In an SF6 interrupter, a contact stem of Ø23.9 mm slides up and down through the floor of a copper cylinder, 60 mm at about 2 m/s, and needs a guide there that works without grease and leaks little gas. The floor is 18 mm thick with a plain 28 mm hole. Heights count from its underside. A loose valve ring, 1 mm thick with a 30.3 mm bore, lies on top of the floor round the guide; it must stay centred, lift 2 mm and stop. A moving cup comes down to 27.7 mm. Beneath the floor, a 37 mm opening is free. The drive rod pulls with an estimated 1 kN and leans up to 7 mm in 110, which presses the stem sideways with about 60 N at its pin, then 47 mm below the floor's underside. Higher up, a ring at 116 mm guides the cup. Hot, corrosive arc gas passes by. The guide has to stay put in both directions. Output is 1800 a year.

Dry sliding among arc products points to PTFE, which needs no grease and isn't attacked. The load is small. The pin pushes 58 mm below the bush's middle and the cup's guide holds 105 mm above it, so the bush bears 60 × 163 / 105 = 93 N; on a bore of 24 × 26 mm that is 0.15 MPa. I turn the bush from rod.

Its bore is 24.2 mm, 0.3 over the stem, because PTFE closes in when it is pressed into the floor and again when it warms. A tighter bore could grip the stem.

The body is 0.08 mm larger than its hole. Soft PTFE creeps, so a press fit alone would let go in time. A chamfered barb of Ø28.8 mm therefore snaps out below the floor, and a shoulder of Ø30 rests on top.

That shoulder also centres the valve ring. It is 3 mm high: 1 for the ring and 2 for its lift. Above it a flange of Ø36 overlaps the ring by nearly 3 mm all round and stops it. The top lies at 24 mm, 3.7 below the cup's lowest position.

CAD program (CadQuery, mm):

```python
"""Guide bush. Guides the stem; its flange is the lift stop of the refill valve, and its barb catches under the cylinder."""

import cadquery as cq

PRESS = 0.04
FLOAT = 0.2
STEM_D = 24
CYLINDER_FLOOR = 18
VALVE_NECK = 30
VALVE_T = 1
VALVE_LIFT = 2
BUSH_D, BUSH_BORE, BUSH_BARB = 28, STEM_D + FLOAT, (28.8, 2)  # the PTFE closes in when it is pressed and warm

stop = CYLINDER_FLOOR + VALVE_T + VALVE_LIFT

result = (
    cq.Workplane("XY", origin=(0, 0, -BUSH_BARB[1]))
    .circle(BUSH_BARB[0] / 2)
    .extrude(BUSH_BARB[1])
    .faces(">Z")
    .workplane()
    .circle(BUSH_D / 2 + PRESS)
    .extrude(CYLINDER_FLOOR)
    .faces(">Z")
    .workplane()
    .circle(VALVE_NECK / 2)
    .extrude(stop - CYLINDER_FLOOR)
    .faces(">Z")
    .workplane()
    .circle((VALVE_NECK + 6) / 2)
    .extrude(3)
    .edges("<Z or >Z")
    .chamfer(0.8)
    .faces(">Z")
    .workplane()
    .hole(BUSH_BORE)
)
```
